- Axle for a roller that holds down the telescoping part of a trailer coupler.
- It crosses two walls, each 10 mm thick, with outer faces 112 mm apart and 16.3 mm holes.
- The roller between them is 86.6 mm long with a 16.3 mm bore, and must always turn freely, however hard the bolt is tightened.
- Worst load: 16.4 kN across the bolt, from the roller.
- Far end: a 1/2-13 nut, 11 mm high, on a 3.2 mm spring lock washer.
- Grease must reach the roller's bore from outside, through a 1/4-28 nipple.
- Road salt and spray.
- 4,000 a year, two to a unit.

Tightening must not squeeze the walls onto the roller, so this is a shoulder bolt. The 15.875 mm shank is 112 mm long, exactly the distance over the walls, and the nut draws its washer up on the shoulder. The 1/2 in thread brings the whole to 133.4 mm below the head.

With the load spread along the roller and supports 102 mm apart, the middle bends with 16,400 × (102/4 − 86.6/8) = 241,000 N·mm. On 393 mm³ that is 610 MPa. Structural steel would yield, so it is turned from heat-treated 42CrMo4 and plated.

A 5.45 mm grease hole runs in from the head, tapped for the nipple. It stops 30 mm below the head. A 3 mm cross hole, 27 mm down, opens into the roller, 14 mm inside its end. Further in, it would come too near the middle: 47 mm down, bending is still 233,000 N·mm, and if the cross hole comes to face up or down, only 307 mm³ is left to take it. That is 760 MPa, over the 750 MPa at which 42CrMo4 of this thickness may yield. At 27 mm bending is 161,000 N·mm, or 525 MPa, less than in the solid middle.

The model, in CadQuery:

```python
"""Front roller bolt."""

from math import cos, radians, tan
import cadquery as cq

IN = 25.4
UNF_1_4 = IN / 4
UNC_1_2 = IN / 2
UNF_5_8 = IN * 5 / 8
PLATE = 5
CENTRE = 2.5
CASE_Y = 51
CHEEK_Y = CASE_Y + PLATE
HEAD_AF, HEAD_H = IN * 15 / 16, 10
FRONT_BOLT_L, FRONT_SHANK = 5.25 * IN, 2 * CHEEK_Y  # the nut draws up on the shoulder and leaves the roller free
GREASE_D, GREASE_DEPTH, GREASE_CROSS, NIPPLE_THREAD = 5.45, 40, 3, 8  # the cross hole stays clear of the worst bending


def turned(*outline):
    """A solid about z from (radius, z) points."""
    return cq.Workplane("XZ").polyline(outline).close().revolve(360, (0, 0, 0), (0, 1, 0))


def drilled(d, depth, point=140):
    """The room that a drill leaves under z = 0."""
    return turned((0, 0), (d / 2, 0), (d / 2, -depth), (0, -depth - d / 2 / tan(radians(point / 2))))


def hexagon(af, height):
    """A bolt's head or a nut's blank on z = 0, its top corners chamfered."""
    return (
        cq.Workplane("XY")
        .polygon(6, af / cos(radians(30)))
        .extrude(height)
        .intersect(turned((0, 0), (0.6 * af, 0), (0.6 * af, height - 0.1 * af * tan(radians(30))), (af / 2, height), (0, height)))
    )


length = FRONT_BOLT_L
shank = FRONT_SHANK

r, tip = UNF_5_8 / 2, UNC_1_2 / 2
grease_cross = (
    cq.Workplane("YZ", origin=(0, 0, HEAD_H - GREASE_DEPTH + GREASE_CROSS))
    .circle(GREASE_CROSS / 2)
    .extrude(2 * r)
)
bolt = (
    hexagon(HEAD_AF, HEAD_H)
    .union(turned((0, 0), (r, 0), (r, -shank), (tip, -shank), (tip, 1 - length), (tip - 1, -length),
                  (CENTRE * tan(radians(30)), -length), (0, CENTRE - length)))
    .faces(">Z").workplane(origin=(0, 0, HEAD_H)).hole(UNF_1_4, NIPPLE_THREAD)
    .cut(drilled(GREASE_D, GREASE_DEPTH).translate((0, 0, HEAD_H)))
    .cut(grease_cross)
)

result = bolt
```
